The base of a tote carrier needs a lid that also carries the legs of a raised conveyor deck. Origin: middle of the base.

- The covers below it form an outline of 700 × 500 mm with R60 corners; the lid should be flush with them.
- It rests on two cross walls at x ±247 to ±250 and is held by M6 threads at (±230, ±108).
- Four tubular legs, 20 × 30 mm, stand at (±228, ±190). Each has an M8 thread in its foot at y ±183.5, reached from below.
- A cable passes into the leg at (228, 196.5) and another at (−228, −196.5), each in a sleeve for a 9 mm hole.
- Worst load on one leg: 400 N down.
- Hands touch the edge when the lid is lifted.
- 100 a year.

Because the legs stand only 19 mm inside the cross walls, the lid bends little, and a flat plate without ribs is enough. 400 N × 19 mm is 7.6 Nm. Counting just 82 mm of sound width round a leg, 4 mm plate sees about 35 MPa.

I take 6061-T6, since nothing is bent and it is stiff and flat. In aluminium the plate weighs 3.8 kg; steel of the same thickness would weigh 11 kg.

The outline and all holes are laser-cut: 6.6 mm for the M6 screws, 9 mm for the legs' M8 screws, and two more of 9 mm for the cable sleeves, at diagonally opposite legs. The mill then rounds the upper edge to R2, where hands and clothes brush it, and breaks the lower edge by 0.3 mm for the fingers that lift the lid.

The part in build123d (millimetres):

```python
"""Top plate."""

from build123d import *

BOTH = (-1, 1)
HANGING = (Align.CENTER, Align.CENTER, Align.MAX)
LENGTH, WIDTH, CORNER_R = 700, 500, 60
EDGE_BREAK = 0.3  # on the cut edges of large pieces, where a hand meets them
CLEAR = {3: 3.4, 4: 4.5, 5: 5.5, 6: 6.6, 8: 9}
PLATE_T = 4
PLATE_EDGE_R = 2
PLATE_SCREW = (230, 108)
LEG_X = 228
LEG_Y = 190
LEG_SCREW_OFF = -6.5
LEG_CABLE_OFF = 6.5
LEG_CABLE_D = 9


def four(x, y):
    return [(sx * x, sy * y) for sx in BOTH for sy in BOTH]


def holes(plane, spots, d, depth=None):
    """Holes that enter at the plane and go against its normal; without a depth, through everything."""
    with Locations(*[plane.location * Pos(spot) for spot in spots]):
        if depth:
            Cylinder(d / 2, depth, align=HANGING, mode=Mode.SUBTRACT)
        else:
            Hole(d / 2)


def top_plate_blank():
    with BuildPart() as plate:
        with BuildSketch():
            RectangleRounded(LENGTH, WIDTH, CORNER_R)
        extrude(amount=PLATE_T)
        holes(Plane.XY, four(*PLATE_SCREW), CLEAR[6])
        holes(Plane.XY, four(LEG_X, LEG_Y + LEG_SCREW_OFF), CLEAR[8])
        holes(Plane.XY, [(s * LEG_X, s * (LEG_Y + LEG_CABLE_OFF)) for s in BOTH], LEG_CABLE_D)
    return plate.part


with BuildPart() as plate:
    add(top_plate_blank())
    fillet(plate.faces().sort_by(Axis.Z)[-1].outer_wire().edges(), PLATE_EDGE_R)
    chamfer(plate.faces().sort_by(Axis.Z)[0].outer_wire().edges(), EDGE_BREAK)

result = plate.part
```
